- Covers a servo motor's power terminals, seals them to IP55 and holds the lead against a pull.
- Datum: midway between two M2 threads, 11 mm apart in the motor's flat top; seen from the front, x right; y rearwards, z up.
- The flat is 17 mm wide. A 1 mm solid rubber gasket lies on it, to be squeezed by about a quarter.
- Terminal board: 5.8 mm wide, at y -5.1 to -4.2, 4.15 mm high. A 1.2 mm wire passes over it.
- Earth screw and tag: at x 4.4, y -8.2, radius 1.8, 2.1 mm high; the tag's flat tail, 2.4 mm wide, reaches x -0.4.
- Lead: leaves rearwards with its centre at z 3.5; 4 mm jacket in a thin braid.
- On the lead: a rubber grommet, 5.9 mm wide and 2 mm long, and behind it a crimped ring, 5.5 mm across and 1.5 mm long.
- Room: up to z 12, and rearwards to y 9.5.
- 20,000 a year.

The lead should go in from above with its grommet and ring already fitted, so everything that holds it opens downwards. That also lets a simple two-part mould form the cap, in glass-filled, flame-retardant PBT.

The box is 15.5 x 14 mm with 1.2 mm walls. Its ceiling is at 5.5 mm, just over the wire that crosses the terminal board. One pocket, 5.6 mm wide, takes grommet and crimp ring; the grommet is 0.3 mm wider and so is squeezed. Behind it the outlet narrows to 4.6 mm. The 5.5 mm ring can't pass, and a pull ends in the 1 mm rear wall.

The pocket's top is at 6.3 mm, too near the box's 6.7 mm roof, so a rounded hood keeps 1 mm of wall over the lead. Collars round the screws stand on the motor through the gasket and stop its squeeze at 0.72 mm. Notches at the rear corners lower the screw heads to 7 mm, just under the hood's top.

The model, in build123d:

```python
"""Power cap."""

from build123d import *

GASKET_GAP = 0.72  # the collars stop the gasket's squeeze here
MOULD_DRAFT = 1
INSIDE_R = 0.3  # where a moulded wall meets its roof
M2_CLEAR = 2.3
CAP_WALL = 1.2
CAP_TAIL = 2.75  # from the screws to the rear face
CAP_PITCH = 11
CAP_CORNER_R = 1.5
CAP_NOTCH_R = 2.1
CAP_COLLAR_D = 3.7
CAP_BOSS_L = 2.9  # in front of the screws
CAP_AT = [(CAP_PITCH / 2, 0), (-CAP_PITCH / 2, 0)]
POWER_CAP = dict(width=15.5, length=14, height=6.7, seat=5.3, edge=1, gap=GASKET_GAP, hollowed=False)
LEAD_H = 3.5  # centre of the lead, above the motor's top
HOOD_R, HOOD_L, HOOD_NOSE_L, HOOD_NOSE_R = 3.8, 2.3, 4.5, 2
OUTLET_W = 4.6  # passes a cable in its sleeve, and stops its crimp ring
GROMMET_W = 5.6
GROMMET_Y = -1.95
CRIMP_L = 1.5
CRIMP_Y = 0.25
RAMP_R, RAMP_H, RAMP_ANGLE, RAMP_TURN = 4.2, 6.4, 25, 17  # hollow of a hollowed cap; not used here
GUIDE_L, GUIDE_H = 2.5, 7.8  # lug beside that hollow; not used here
LOW = (Align.CENTER, Align.CENTER, Align.MIN)


def arch(width, y, bottom=0.0):
    """An opening for a lead, round at the top and open below, across y."""
    with BuildSketch(Plane.XZ.offset(-y)) as opening:
        with BuildLine():
            Polyline((-width / 2, LEAD_H), (-width / 2, bottom), (width / 2, bottom), (width / 2, LEAD_H))
            CenterArc((0, LEAD_H), width / 2, 0, 180)
        make_face()
    return opening.sketch


def cap_opening(width, length, z):
    """The room inside a cap at its rim"""
    front = CAP_TAIL - length + CAP_WALL
    with BuildSketch(Plane.XY.offset(z)) as room:
        with Locations((0, (front - CAP_BOSS_L) / 2)):
            RectangleRounded(width - 2 * CAP_WALL, -CAP_BOSS_L - front, 0.5)
    return room.sketch


def ramp(length, radius):
    with BuildPart() as hollow:
        with Locations(Pos(0, CAP_TAIL - length, RAMP_H) * Rot(0, 0, -RAMP_TURN) * Rot(RAMP_ANGLE - 90, 0, 0)):
            Cylinder(radius, 2 * length)
    return hollow.part


def cap_room(width, length, height, gap, hollowed):
    """Room, outlet and pocket for grommet and crimp ring, which the mould's core forms"""
    with BuildPart() as room:
        extrude(cap_opening(width, length, gap), amount=height - CAP_WALL - gap, taper=MOULD_DRAFT)
        fillet(room.edges().group_by(Axis.Z)[-1], INSIDE_R)
        if hollowed:
            add(ramp(length, RAMP_R + CAP_WALL), mode=Mode.SUBTRACT)
        extrude(arch(OUTLET_W, CAP_TAIL, gap), amount=CAP_TAIL + CAP_BOSS_L + CAP_WALL / 6)
        extrude(arch(GROMMET_W, CRIMP_Y + CRIMP_L, gap), amount=CRIMP_Y + CRIMP_L - GROMMET_Y)
    return room.part


def cap(width, length, height, seat, edge, gap, hollowed):
    with BuildPart() as shell:
        with BuildSketch(Plane.XY.offset(gap)) as plan:
            with Locations((0, CAP_TAIL - length / 2)):
                RectangleRounded(width, length, CAP_CORNER_R)
        extrude(amount=height - gap, taper=MOULD_DRAFT)
        fillet(shell.edges().group_by(Axis.Z)[-1], edge)
        # Rounded hood over the lead
        with BuildPart(mode=Mode.PRIVATE) as hood:
            with BuildSketch(Plane.XY.offset(LEAD_H)):
                Polygon((0, CAP_TAIL), (0, -HOOD_L - HOOD_NOSE_L), (HOOD_NOSE_R, -HOOD_L - HOOD_NOSE_L), (HOOD_R, -HOOD_L), (HOOD_R, CAP_TAIL), align=None)
            revolve(axis=Axis((0, 0, LEAD_H), (0, 1, 0)))
            extrude(plan.sketch, amount=LEAD_H + HOOD_R, taper=MOULD_DRAFT, mode=Mode.INTERSECT)
        add(hood.part)
        # Notches for the screws' heads, open to the rear corners
        with BuildSketch(Plane.XY.offset(seat)):
            with GridLocations(CAP_PITCH + width - 2 * CAP_NOTCH_R, 1, 2, 1):
                with Locations((0, width / 2 - CAP_NOTCH_R)):
                    RectangleRounded(width, width, CAP_NOTCH_R)
        extrude(amount=height, taper=-MOULD_DRAFT, mode=Mode.SUBTRACT)
        if hollowed:
            # Lug on the front left corner, and the hollow beside it
            with BuildPart() as guide:
                extrude(plan.sketch, amount=GUIDE_H - gap, taper=MOULD_DRAFT)
                with Locations((-width / 2, CAP_TAIL - length, 0)):
                    Box(width, 2 * GUIDE_L, GUIDE_H, align=LOW, mode=Mode.INTERSECT)
                fillet(guide.edges().group_by(Axis.Z)[-1], edge)
            add(ramp(length, RAMP_R), mode=Mode.SUBTRACT)
        add(cap_room(width, length, height, gap, hollowed), mode=Mode.SUBTRACT)
        # Collars that stand on the motor, through the gasket
        with Locations(*CAP_AT):
            Cylinder(CAP_COLLAR_D / 2, gap, align=LOW)
            Hole(M2_CLEAR / 2)
    return shell.part


result = cap(**POWER_CAP)
```
